A toy claw turns on a hollow wooden spindle in a ball bearing of 20 mm bore, whose inner ring is 23.4 mm outside and whose outer ring begins at 23.5 mm. The spindle is made of two flat keys, 8 mm wide and 3 mm thick, centred 5.7 mm either side of the axis, with a 5 mm steel pin sliding and turning between them; one of these parts behind the bearing and two in front must hold the inner ring in place along the keys and carry up to 47 N of axial pull from the jaws. The claw's root disc, which the shutting jaws pull backward, bears on the front two; behind the rear one the keys widen to shoulders of 10.6 mm. With three in each kit, 9,000 are needed a year.

The part has to bear on the inner ring alone. That fixes its outside diameter between 20 and 23.4 mm, and I take 23 mm, which gives a wide contact and stays 0.25 mm off the standing outer ring.

It is a disc of 3 mm MDF, laser-cut. The two key slots are 7.92 mm long for 8 mm keys, so the disc presses on and holds its place without glue. The jaws' pull doesn't hang on this fit: it passes from the root disc through the front two discs into the ring, and the keys' shoulders back the rear one. At the slots' corners 3.3 mm of wood remain to the rim.

The middle hole is 5.3 mm, so the 5 mm pin runs freely, and 1.5 mm of wood is left between it and each slot. The contact with the ring is 1.5 mm wide: 47 N / (π/4 × (23² − 20²)) = 0.5 MPa, which MDF carries easily.

The part in FreeCAD (millimetres):

```python
"""Spindle washer."""

import FreeCAD as App
import Part
from FreeCAD import Vector

T = 3  # MDF; set to each batch's measured board, 2.8 to 3.2, it sizes the slots anew and leaves tabs, seats and the kerf offset as they are
H = T / 2
FIT = 0.08  # a slot is this much tighter than its tab
PLAY = 0.3
SIDES = (1, -1)  # left, right
PUSH_PIN_D = 5
SPINDLE_Y, SPINDLE_KEY_W, SPINDLE_WASHER_D = 5.7, 8, 23


def disc(d):
    return Part.makeCylinder(d / 2, T, Vector(0, 0, -H))


def spindle_slots():
    """The spindle's two keys, and the push pin between them."""
    width = SPINDLE_KEY_W - FIT
    slots = [disc(PUSH_PIN_D + PLAY)]
    for s in SIDES:
        corner = Vector(s * SPINDLE_Y - T / 2, -width / 2, -H)
        slots.append(Part.makeBox(T, width, T, corner))
    return slots


piece = disc(SPINDLE_WASHER_D).cut(spindle_slots())

result = piece
Part.show(result)
```
